We need a seal for the cover under a robot's base, 200 a year. The cover is a flat aluminium disc, Ø270 and 3.42 mm thick. It sits in a machined recess of Ø272, 8.5 mm deep, whose floor has a central opening of Ø236. Six M4 screws, evenly spaced on Ø258, pull the cover up against that floor; their heads are 4 mm high and must not stand out of the recess. That leaves 1.08 mm for the squeezed seal.

The cable room behind must stay at IP54 from 0 to 45 °C, with splashes and a little grease about. Fitters take the cover off to reach the earth screws, so the seal has to come away clean and go back.

A flat gasket suits two flat faces and can be used again, which a bead of sealant can't. Nitrile stands grease and this temperature range. At 200 a year it is cut from sheet by a plotter's knife, so it needs no punching tool.

A sheet of solid nitrile, 1 mm thick, doesn't seal here. To squeeze it by a fifth, to 0.8 mm, takes at least 1 MPa, or 16 N on each millimetre along the 16 mm wide ring. Over the 129 mm between two screws, that would bow a 16 mm strip of the cover by 16 × 129⁴ / (384 × 70,000 × 53.3) = 3.1 mm. The squeeze is only 0.2 mm, so midway between the screws such a gasket lies loose and IP54 isn't met.

The sheet is therefore soft closed-cell nitrile sponge, 1.5 mm thick. To squeeze it by a third takes about 0.05 MPa, so the cover bows only some 0.15 mm. Midway between the screws 0.5 − 0.15 = 0.35 mm of squeeze is left, which keeps the joint shut all round, as IP54 needs. Squeezed by a third it is 1 mm, inside the 1.08 mm available, so the screw heads stay 0.08 mm below the recess's edge. The screws go in with threadlocker, and only until their heads lie just below that edge: tighter, they crush the sponge. It is cut by knife because such sponge often holds PVC, which gives off acid fumes under a laser.

The outside is Ø270, flush with the cover and 1 mm clear of the recess all round. The bore is Ø238, so no edge hangs into the Ø236 opening. Six Ø4.5 holes pass the screws. Between hole and bore remains a band of 129 − 2.25 − 119 = 7.75 mm, which is what keeps water from reaching the inside along a screw.

The part in CadQuery (millimetres):

```python
"""Base gasket."""

import cadquery as cq

SIX = 6
CLEAR = {2.5: 2.9, 3: 3.4, 4: 4.5, 5: 5.5, 6: 6.6, 8: 9, 10: 11, 12: 13.5}
COVER_D = 270
COVER_PCD = 258
GASKET_T = 1.5  # soft closed-cell nitrile sponge, free; the screws squeeze it to 1
GASKET_BORE = 238
COVER_M = 4

gasket = (
    cq.Workplane("XY")
    .circle(COVER_D / 2)
    .circle(GASKET_BORE / 2)
    .polarArray(COVER_PCD / 2, 0, 360, SIX)
    .circle(CLEAR[COVER_M] / 2)
    .extrude(GASKET_T)
)

result = gasket
```
